This shaft is the spine of a small frameless servo motor inside a robot's shoulder.

Positions are along the axis from the housing's flange seat, plus toward the reducer:
- Reducer input: a bore of 12 mm, starting at +5.5 and open for 24.5 mm. Its first 2.5 mm are round; from +8 on it has a 1 mm flat. It also supports this end.
- Motor rotor: 14 mm bore, from −21 to +1.
- Ball bearing 6801 (12 x 21 x 5), from −30 to −25. Its outer ring is a slip fit.
- Brake, from −32 to −47: its disc has an 11.04 mm bore with a 1 mm flat.
- Encoder magnet, 6 mm across and 3 mm long, with its outer face at −51. Its field must not be disturbed.

It turns at up to 6000 rpm with at most 1.8 N m. The brake holds 1 N m. 25 a year.

Everything except the reducer goes on from the brake's end, so the diameters step down that way: 13.96 mm for the rotor, 12.01 for the bearing, 11 for the brake disc. A collar 18 mm across, from +1 to +5.5, stops the rotor on one side and the reducer's input on the other. Beyond it a nose of 11.96 mm runs to +26.

The bearing is pressed on by 0.01 mm, since its outer ring is free. Rotor and reducer input slip on and are bonded. Milled flats 1 mm deep carry the torque at brake and nose, so the bond at the nose only stops play. The nose's flat starts at +7.5, 0.5 mm before the bore's; if it started at +8 too, there would be no gap, and the reducer's input could catch on its end before it reaches the collar. Stress is no issue: 16 × 1800/(π × 11³) = 7 N/mm².

I choose 303 stainless because it turns easily and is practically non-magnetic, so it leaves the magnet's field alone. The magnet is glued into a recess 6.1 mm across and 1 mm deep. The shaft is 75 mm long and is turned in collets to keep its seats in line.

The model, in build123d:

```python
"""Rotor shaft. From the encoder's magnet through brake, tail bearing and rotor into the wave generator; magnet, rotor and wave generator are bonded."""

from types import SimpleNamespace as Sizes
from build123d import *

LEAD_IN = 0.5
FIT = 0.04
GRIP = 0.01
CAN_FLANGE = 5
CAN_DEPTH = 32
ROTOR = (34, 14, 22)
MAGNET_SEAT = (6.1, 1)
BRAKE_T = 15
SIZE_25 = dict(d=110, pcd=101, bolt=4, bolts=6, spigot=92, sunk=6, flange=10, hub=86, hub_pcd=74, hub_bolt=5, cam=60)
SIZE_11 = dict(d=56, pcd=50, bolt=2.5, bolts=4, spigot=44, flange=6, hub=40, hub_pcd=33, hub_bolt=2.5, cam=24)
REDUCERS = {
    "J1": Sizes(**SIZE_25, out=1, hub_z=(-8, 20), grip=20, shaft=(36, 24, -21), ratio=50),
    "J2": Sizes(**SIZE_25, out=-1, hub_z=(-15, 10), grip=19, shaft=(24, 12, 12), ratio=80),
    "J3": Sizes(d=80, pcd=73, bolt=3, bolts=6, spigot=66, sunk=5, flange=8, hub=61, hub_pcd=52, hub_bolt=4, cam=40, out=-1, hub_z=(-16, 8), grip=18, shaft=(12, 0, 24), ratio=50),
    "J4": Sizes(d=70, pcd=64, bolt=3, bolts=4, spigot=57, sunk=4, flange=8, hub=52, hub_pcd=44, hub_bolt=3, cam=34, out=1, hub_z=(-4, 16), grip=14, shaft=(22, 17, -18), ratio=50),
    "J5": Sizes(**SIZE_11, sunk=5, out=-1, hub_z=(-13, 6), grip=15, shaft=(8, 0, 17), ratio=50),
    "J6": Sizes(**SIZE_11, sunk=4, out=1, hub_z=(-4, 12), grip=0, shaft=(8, 0, -27), ratio=50),
}
BEARINGS = {"6805": (25, 37, 7), "6801": (12, 21, 5), "688": (8, 16, 5)}
DOWN = (Align.CENTER, Align.CENTER, Align.MAX)
FLIP = Rot(180, 0, 0)


def raised(places, by):
    return [p * Pos(0, 0, by) for p in places]


def drill(places, d, depth, above=0):
    """A plain hole, or a thread at its major diameter, down from each place."""
    with Locations(*raised(places, above)):
        Cylinder(d / 2, depth + above, align=DOWN, mode=Mode.SUBTRACT)


def profile(points, plane=Plane.XZ):
    """A closed polygon; as (radius, z) it is the half section of a turned piece."""
    with BuildSketch(plane) as sketch:
        with BuildLine():
            Polyline(*points, close=True)
        make_face()
    return sketch.sketch


def flat_depth(d):
    return 0.5 if d < 10 else 1


def cut_flat(d, z0, z1):
    with Locations((d / 2 - flat_depth(d), 0, min(z0, z1))):
        Box(d, d, abs(z1 - z0), align=(Align.MIN, Align.CENTER, Align.MIN), mode=Mode.SUBTRACT)


c, tail, floor = LEAD_IN, -CAN_DEPTH - BRAKE_T - 2, 7 - CAN_DEPTH
journal, rotor, nose, end = (BEARINGS["6801"][0] + GRIP) / 2, (ROTOR[1] - FIT) / 2, (REDUCERS["J2"].shaft[1] - FIT) / 2, 26
with BuildPart() as part:
    revolve(profile([(0, tail), (5.5 - c, tail), (5.5, tail + c), (5.5, floor - 5 - c), (journal, floor - 5), (journal, floor), (rotor - c, floor), (rotor, floor + c), (rotor, 1), (9, 1), (9, CAN_FLANGE + 0.5),
                     (nose, CAN_FLANGE + 0.5), (nose, end - c), (nose - c, end), (0, end)]), Axis.Z)
    drill([Pos(0, 0, tail) * FLIP], *MAGNET_SEAT)
    cut_flat(11, tail, -CAN_DEPTH)
    cut_flat(2 * nose, CAN_FLANGE + 2.5, end)  # starts 0.5 before the bore's flat, so that the reducer's input reaches the collar

result = part.part
```
